Design the bone between knuckle and middle joint of a robot finger. Datum: knuckle centre, finger open; z along the finger, y to its back, x across.

- Knuckle: 3.5 mm pivot. The bracket's cheeks stand inside this part, 7.4 mm over their outsides. Swing 0 to 85°.
- Middle joint: 3.5 mm pivot at y -2, z 32.5, round a fingertip root 6 mm wide.
- Drive: 2 mm pin at y 4.4, z -4; 294 N at most.
- Open stop on the bracket: a face at z -6.3, y 4.3 to 6.8, x up to ±5.2.
- Return spring, 3.8 mm across, from a 2 mm pin at y 1.9, z 4.3 to a link's hole at y 2.4, z 22.5. It is hooked on last, from the back.
- Screw heads on the bracket, 5.5 mm across, at y -4.4, z -4, must be passed at full bend.
- A cover leaves 11 mm of width at the knuckle and 9 mm at the middle joint.
- 800 a year.

Drive, stop and both pivots load two thin cheeks, so the frame is milled from solid stainless 303.

It is a channel. At the knuckle it is 10.6 mm wide with 1.5 mm cheeks; from z = 12 it narrows to 8.6 mm with 1.2 mm cheeks. That leaves 0.1 mm a side beside the bracket and the tip root. At the drive pin, 147 N a cheek on 2.02 × 1.5 mm gives 49 MPa.

The heel under that pin is cut flat at z = -6.3 and stands on the bracket when the finger is open. A push on the fingertip then bypasses the drive.

One bridge, 1.3 mm thick, joins the cheeks at the back from z = 6 to 17. Both ends of the spring lie outside it and can be reached from behind. A hollow of 3.15 mm radius in the front edge passes the bracket's screw heads at 85° by 0.1 mm.

The part in build123d (millimetres):

```python
"""First frame. The first segment's channel; the rod works on the crank behind the knuckle, whose flat heel is the stop."""

import math
from build123d import *

SLIP = 0.02  # round what is pushed in by hand, or set in retaining compound
FLOAT = 0.1  # beside a link or lug
PIVOT_D = 3.5
PIN_D = 2
PIN_SEAT = PIN_D + SLIP
MIDDLE_JOINT = (-2, 32.5)
CRANK = (4.4, -4)
SPRING_PIN = (1.9, 4.3)
CHEEKS_OUT = 7.4
HEEL_R = 2.3
FORK_IN, FORK_OUT = CHEEKS_OUT + 2 * FLOAT, 10.6
ROOT_W = 6
NECK_IN, NECK_OUT, NECK_STEP = ROOT_W + 2 * FLOAT, 8.6, 12
BRIDGE_Y, BRIDGE_BACK, BRIDGE_FROM, BRIDGE_TO = 4.8, 6.1, 6, 17
ABOVE = (Align.CENTER, Align.CENTER, Align.MIN)
FRONT = Plane.XZ  # sketches in (x, z); it looks toward -y
SIDE = Plane.YZ  # sketches in (y, z); it looks toward +x
STOP_Z = CRANK[1] - HEEL_R


def outline(*stations):
    """The face inside a belt that runs anticlockwise round circles (u, v, r): r < 0 is a hollow, and no r a corner."""
    rings = [(*s, 0)[:3] for s in stations]
    ways = [math.atan2(b[1] - a[1], b[0] - a[0]) + math.asin((a[2] - b[2]) / math.dist(a[:2], b[:2])) for a, b in zip(rings, rings[1:] + rings[:1])]
    rim = lambda ring, way: (ring[0] + ring[2] * math.sin(way), ring[1] - ring[2] * math.cos(way))
    edges = []
    for k, ring in enumerate(rings):
        if ring[2]:
            sense = math.copysign(1, ring[2])
            turn = sense * ((sense * (ways[k] - ways[k - 1])) % math.tau)
            if 1e-6 < abs(turn) < math.tau - 1e-6:
                edges.append(Edge.make_three_point_arc(rim(ring, ways[k - 1]), rim(ring, ways[k] - turn / 2), rim(ring, ways[k])))
        edges.append(Edge.make_line(rim(ring, ways[k]), rim(rings[(k + 1) % len(rings)], ways[k])))
    return Face(Wire(edges))


def slab(face, start, end, plane=SIDE):
    """The face, drawn in the plane, swept from start to end along the plane's normal."""
    return Solid.extrude(plane.offset(start) * face, plane.z_dir * (end - start))


def across(face, width):
    return slab(face, -width / 2, width / 2)


def disc(at, d):
    return Face(Wire.make_circle(d / 2, Plane((*at, 0))))


def bore(at, d, length=40):
    return across(disc(at, d), length)


side = outline((*CRANK, HEEL_R), (CRANK[0] + HEEL_R - 0.5, STOP_Z + 0.5, 0.5), (BRIDGE_BACK, BRIDGE_FROM), (BRIDGE_BACK - 3, 19, 3), (*MIDDLE_JOINT, 3.1), (-2.1, 12, 2.5), (-4.5, 4.3, -3.15), (0, 0, 3))
with BuildPart() as part:
    add(across(side, FORK_OUT))
    with Locations(*[(way * (NECK_OUT / 2 + 1), 0, NECK_STEP) for way in (1, -1)]):
        Box(2, 20, 30, align=ABOVE, mode=Mode.SUBTRACT)
    with BuildSketch(FRONT.offset(-BRIDGE_Y)):
        RectangleRounded(FORK_IN, 2 * (NECK_STEP - 1.5), 2)
        Rectangle(NECK_IN, 80)
    extrude(amount=15, mode=Mode.SUBTRACT)
    with BuildSketch(FRONT):
        with Locations((0, BRIDGE_FROM - 10)):
            RectangleRounded(FORK_IN, 20, 2)
        with Locations((0, BRIDGE_TO + 15)):
            RectangleRounded(NECK_IN, 30, 2)
    extrude(amount=-10, mode=Mode.SUBTRACT)
    add([bore((0, 0), PIVOT_D), bore(MIDDLE_JOINT, PIVOT_D), bore(CRANK, PIN_SEAT), bore(SPRING_PIN, PIN_SEAT)], mode=Mode.SUBTRACT)

result = part.part
```
